Behind the elbow joint of a robot arm, a housing has a service window with a small circuit board and wires in it, and this part closes it against dust and fingers. With the joint's level as datum, the housing's flat rear face is 82 mm wide and runs from 34 mm below to 38 mm above; it has two M3 threads, 29 mm to each side and 5 mm up, foam along its edge that works at 0.95 mm height, and a bracket with screw heads that stand out 3.7 mm. The joint's axis lies 57 mm inside that face and parallel to it, and as the elbow swings only a radius of 80 mm round the axis is free; the yearly number is 800.

The swing limits how far I can go out. A cover 8 mm high, narrowed to 66 × 55 mm at the top, has its outermost edge at √(65² + 32²) = 72 mm from the joint's axis, well inside 80. With a roof of 2 mm, 6 mm is free inside, 2 mm more than the screw heads need.

The rim is 81 × 71 mm, just inside the edges of the housing's face. It rises straight to 2.4 mm, and from there the sides slope in to the roof.

Two bosses reach down to the housing at the M3 threads. They take the clamping and hold the rim 0.95 mm off the face, where the foam fills the gap. I mould it in coloured PC-ABS: it survives knocks, needs no paint, and the sloping shell leaves a plain two-part mould easily.

The part in build123d (millimetres):

```python
"""Elbow rear cover."""

import math
from dataclasses import dataclass
from build123d import *

CLEAR = {2: 2.4, 2.5: 2.9, 3: 3.4, 4: 4.5, 5: 5.5, 8: 9}
REAR_COVER, REAR_COVER_TOP = (81, 71, 2.5), (66, 55, 4.5)  # wide, high, middle
REAR_COVER_H, REAR_COVER_SKIRT, REAR_COVER_SCREWS = 8, 2.4, [(-29, 5), (29, 5)]
WRIST_COVER_WALL = 2
GASKET_GAP = 0.95


def up(z):
    return Plane.XY.offset(z)


def oblong(width, height, radius, centre=(0, 0), angle=0):
    with BuildSketch() as sketch:
        with Locations(centre):
            RectangleRounded(width, height, radius, rotation=angle)
    return sketch.face()


def spun(outside, inside=None):
    """A body of revolution about z between two contours."""
    inside = inside or [(0, outside[0][1]), (0, outside[-1][1])]
    with BuildPart() as body:
        with BuildSketch(Plane.XZ):
            Polygon(*outside, *reversed(inside), align=None)
        revolve(axis=Axis.Z)
    return body.solid()


@dataclass
class Moulding:
    """A cover as its mould sees it: the skin, the room inside (less the bosses), the feet below the rim, the screw holes, and where the parting steps down."""
    skin: Part
    room: Part
    feet: list
    holes: list
    steps: tuple = ()


def with_bosses(form, hollow, points, feet, size, seat, head_d=0):
    """Adds a screw boss from each foot up to the roof; head_d sinks a seat for the head."""
    slope = math.tan(math.radians(1))

    def boss(point, foot, top):
        return Pos(point) * spun([(size, foot), (size + slope * (top - foot), top)])

    with BuildPart() as skin:
        add(form)
        if head_d:
            add([Pos(p) * spun([(head_d / 2, seat), (head_d / 2 + 0.3, seat + 3)]) for p in points], mode=Mode.SUBTRACT)
    with BuildPart() as room:
        add(hollow)
        add([boss(p, foot, seat + 1) for p, foot in zip(points, feet)], mode=Mode.SUBTRACT)
    hole = spun([(CLEAR[size] / 2 + 0.6 * slope * (seat + 1), -1), (CLEAR[size] / 2, seat)])
    return Moulding(skin.part, room.part, [boss(p, 0, GASKET_GAP) for p, foot in zip(points, feet) if not foot], [Pos(p) * hole for p in points])


def rear_outline(inset=0, size=REAR_COVER):
    return oblong(size[0] - 2 * inset, size[1] - 2 * inset, 4, (0, size[2]))


def rear_moulding():
    forms = []
    for inset in (0, WRIST_COVER_WALL):
        with BuildPart() as form:
            for z, drawn_in, size in ((GASKET_GAP, inset, REAR_COVER), (REAR_COVER_SKIRT - 0.4 * inset, inset + 0.05, REAR_COVER),
                                      (REAR_COVER_H - inset, 0.35 * inset, REAR_COVER_TOP)):
                with BuildSketch(up(z)):
                    add(rear_outline(drawn_in, size))
            loft(ruled=True)
        forms.append(form.solid())
    return with_bosses(*forms, REAR_COVER_SCREWS, [0] * 2, 3, REAR_COVER_H)


moulding = rear_moulding()

with BuildPart() as cover:
    add(moulding.skin)
    add(moulding.room, mode=Mode.SUBTRACT)
    add(moulding.feet)
    add(moulding.holes, mode=Mode.SUBTRACT)

result = cover.part
```
